Design the removable cover of a flameproof battery box, 100 a year. The box has a mouth of 320 × 213 mm, surrounded by a flat, machined rim 26.5 mm wide with twelve M6 threads: at x ±177.5 with y −124, 0 and 124, and at y ±124 with x −88.75, 0 and 88.75, all from the mouth's centre. An explosion inside reaches 8 bar, and the joint must cool the escaping gas over its width. The cover has to pass through a hatch of 376 × 287 mm with 10 mm corners, and there is 26 mm of height above the rim, screw heads included.

The explosion lifts the lid with 0.8 MPa × 320 × 213 mm = 54.5 kN, or 4.5 kN for each of the twelve screws. That is 226 MPa in an M6.

The plate itself is treated as supported along the screw lines, 355 × 248 mm. At 12.4 mm thick it sees about 0.46 × 0.8 × (248/12.4)² = 147 MPa, within the 235 MPa yield of S235. I laser-cut it from 12.7 mm plate and face it afterwards, because a flame joint needs two flat metal faces in contact. Without a seal groove, the whole width of the joint is left to cool the gas.

The outline, 373 × 266 mm with 9 mm corners, covers the full rim for the longest flame path and still passes the hatch with 1.5 mm at each end. Plain 6.6 mm holes take the screws, all outside the mouth, so none opens into the box.

The model, in FreeCAD:

```python
"""Battery lid."""

import FreeCAD as App
import Part
from FreeCAD import Vector

T_RIM = 9.53
CLEAR = {3: 3.4, 4: 4.5, 5: 5.5, 6: 6.6, 8: 9, 10: 11, 12: 13.5}
SIDES = (1, -1)  # left, right
BATTERY_BOX = (320, 232, 172)
BATTERY_WALL = (T_RIM, 12)  # thickness of the long side walls and their inner bend radius
BATTERY_RIM = (26.5, 17.5)  # from the opening to the edge and to the screws; the battery lid's flame path is the full 26.5
BATTERY_LID_H = 12.4


def round_a_frame(u, v0, v1, along, between):
    """Screw places round a rectangle: so many along each side, and so many more at each end."""
    return ([(s * u, v0 + (v1 - v0) * k / (along - 1)) for s in SIDES for k in range(along)]
            + [(-u + 2 * u * (k + 1) / (between + 1), v) for v in (v0, v1) for k in range(between)])


BATTERY_MOUTH = (BATTERY_BOX[0] / 2, BATTERY_BOX[1] / 2 - BATTERY_WALL[0])  # half length and width
BATTERY_SCREWS = round_a_frame(BATTERY_MOUTH[0] + BATTERY_RIM[1], -BATTERY_MOUTH[1] - BATTERY_RIM[1],
                               BATTERY_MOUTH[1] + BATTERY_RIM[1], 3, 3)

mouth = BATTERY_MOUTH
rim = BATTERY_RIM
screws = BATTERY_SCREWS
thickness = BATTERY_LID_H

u, v = mouth[0] + rim[0], mouth[1] + rim[0]
piece = Part.makeBox(2 * u, 2 * v, thickness, Vector(-u, -v, 0))
piece = piece.makeFillet(9, [e for e in piece.Edges if e.BoundBox.ZLength > thickness / 2])
piece = piece.cut([Part.makeCylinder(CLEAR[6] / 2, thickness, Vector(x, y, 0)) for x, y in screws])

result = piece
Part.show(result)
```
